We need a stop for the plain end of a hand-turned shaft, so that the shaft cannot slide out of its housing. The shaft is 21.95 mm in diameter and stands 14 mm out of a flat iron boss, 40 mm across. It has a flat 8 mm wide along the shaft, 10 mm from the axis, with its middle 7.7 mm from the boss face.

The part turns with the shaft and should leave about 0.2 mm of end float. It carries no drive torque, only stray side pull from the user's hand. It must come off for service with a hex key, and nothing should stick out to catch a sleeve. Expect oil and dust. The yearly need is 3,000.

Only light end thrust acts, so free-cutting steel turned and parted from bar is enough, blackened against rust.

The bore is 22, a sliding fit on the shaft. A length of 15 puts the middle over the flat when the inner face stands 0.2 off the boss, and it covers the shaft's end by about 1 mm. One radial M6 hole at mid-length takes a set screw that bears on the flat, so the collar cannot work off the shaft.

An outside diameter of 38 leaves a wall of 8 mm for the thread. A standard screw 8 long then ends 1 mm below the surface, with nothing to catch. The outer edges are rounded 1.5 because hands pass here, and the bore has 1 mm chamfers to start it on the shaft.

The part in CadQuery (millimetres):

```python
"""Collar. The origin is on the axis at mid-length, 7.7 mm from the boss face; z runs along the shaft."""

import cadquery as cq

SMALL_BORE = 22
COLLAR_D, COLLAR_L, COLLAR_EDGE_R, COLLAR_CHAMFER = 38, 15, 1.5, 1
SET_D = 6

collar = (
    cq.Workplane("XY")
    .cylinder(COLLAR_L, COLLAR_D / 2)
    .faces(">Z")
    .workplane(origin=(0, 0, 0))
    .hole(SMALL_BORE)
    .edges(cq.selectors.RadiusNthSelector(0))
    .chamfer(COLLAR_CHAMFER)
    .edges(cq.selectors.RadiusNthSelector(-1))
    .fillet(COLLAR_EDGE_R)
)
set_hole = cq.Workplane("YZ").circle(SET_D / 2).extrude(COLLAR_D)

result = collar.cut(set_hole)
```
